This is the core of a cart's drive wheel, between the axle and a soft tread. Sizes along the axle count from the tread's mid-plane.

- Tread: polyurethane, 40 mm wide, 113 mm inside and 125 mm outside. It is moulded in place and must neither slip round nor creep sideways.
- Axle: 12 mm, with a shoulder 6 mm inboard and its end 15.5 mm outboard. A screw with a 20 mm washer clamps the core against the shoulder.
- Key: 4 x 4 x 16 mm to DIN 6885, standing 1.5 mm out of the axle, centred 4.5 mm outboard.
- A fixed bearing nose, 42 mm across, ends 7 mm inboard and must stay clear.
- Load: 300 N on the wheel; 15 N m of peak torque.
- Light, as it is unsprung. 400 a year.

The hub is turned from aluminium, with a 12 mm reamed bore. Its web runs from 6 mm inboard to 16 mm outboard. These 22 mm are half a millimetre more than the axle's seat, so the washer clamps the hub and not the axle's end. They also hold the whole key. At 15 N m the key presses with 2,500 N on 1.5 x 12 mm, or 139 MPa, about half of what 6061-T6 yields at.

The web stands off centre, so the inner recess is 14 mm deep and takes the bearing nose with 1 mm to spare at its end. Both recesses are 101 mm across and leave a 6 mm rim under the tread.

Two grooves in the rim, 4 mm wide and 1.5 mm deep, 10 mm each side of the mid-plane, fill with polyurethane and stop the tread from creeping sideways. Against slipping round they do nothing, and would leave the 15 N m to the polyurethane's bond alone. So twelve slots, 4 mm wide and 1 mm deep, cross the 16 mm between the grooves and fill too. At a radius of 56 mm the peak torque is 268 N, and on 12 x 1 x 16 mm of slot side that is 1.4 MPa, which polyurethane bears without its bond. A knurl would be quicker to make, but at 1 mm pitch its sloping teeth are half a millimetre deep at most, and a soft tread can climb them once the bond fails. Six 24 mm holes on a 62 mm circle take weight out of the web.

The part in OpenSCAD (millimetres):

```openscad
// Wheel hub. z runs outward along the axle; the tread's mid-plane is z = 55.

$fn = 192;

TRACK = 430;
WHEEL_D = 125;
WHEEL_W = 40;
TREAD = 6;
ARM_X = 160;
WHEEL_AT = TRACK / 2 - ARM_X;
SEAT_D = 12;  // 12 H7
HUB_AT = 49;
HUB_L = 22;
KEY_B = 4;
KEY_HUB = 1.8;
RIM_D = WHEEL_D - 2 * TREAD;
RIM_BORE = 101;
LIGHT_HOLE = 24;
LIGHT_PCD = 62;
// two grooves keep the tyre from creeping sideways
RIM_GROOVE_AT = 10;
RIM_GROOVE_W = 4;
RIM_GROOVE_DEEP = 1.5;
// slots from groove to groove keep it from slipping round
RIM_SLOTS = 12;
RIM_SLOT_DEEP = 1;
LEAD_IN = 0.5;
EDGE_BREAK = 0.3;

WHEEL_IN = WHEEL_AT - WHEEL_W / 2;
WHEEL_OUT = WHEEL_AT + WHEEL_W / 2;
eps = 0.01;

module rim_grooves() {
    for (side = [-1, 1])
        translate([RIM_D / 2 - RIM_GROOVE_DEEP, WHEEL_AT + side * RIM_GROOVE_AT - RIM_GROOVE_W / 2])
            square([RIM_GROOVE_DEEP + eps, RIM_GROOVE_W]);
}

// Half section: x is the radius, y the height along the axle.
module hub_profile() {
    difference() {
        polygon([
            [SEAT_D / 2 + EDGE_BREAK, HUB_AT],
            [RIM_BORE / 2, HUB_AT],
            [RIM_BORE / 2, WHEEL_IN + LEAD_IN],
            [RIM_BORE / 2 + LEAD_IN, WHEEL_IN],
            [RIM_D / 2, WHEEL_IN],
            [RIM_D / 2, WHEEL_OUT],
            [RIM_BORE / 2 + LEAD_IN, WHEEL_OUT],
            [RIM_BORE / 2, WHEEL_OUT - LEAD_IN],
            [RIM_BORE / 2, HUB_AT + HUB_L],
            [SEAT_D / 2, HUB_AT + HUB_L],
            [SEAT_D / 2, HUB_AT + EDGE_BREAK]
        ]);
        rim_grooves();
    }
}

module hub() {
    difference() {
        rotate_extrude() hub_profile();

        translate([0, 0, WHEEL_AT]) {
            // keyway, DIN 6885
            translate([0, -KEY_B / 2, -WHEEL_W / 2])
                cube([SEAT_D / 2 + KEY_HUB, KEY_B, WHEEL_W]);

            for (i = [0:5])
                rotate([0, 0, 30 + i * 60])
                    translate([LIGHT_PCD / 2, 0, 0])
                        cylinder(d = LIGHT_HOLE, h = WHEEL_W, center = true);

            // its ends lie in the grooves
            for (i = [0:RIM_SLOTS - 1])
                rotate([0, 0, i * 360 / RIM_SLOTS])
                    translate([RIM_D / 2, 0, 0])
                        cube([2 * RIM_SLOT_DEEP, RIM_GROOVE_W, 2 * RIM_GROOVE_AT], center = true);
        }
    }
}

hub();
```
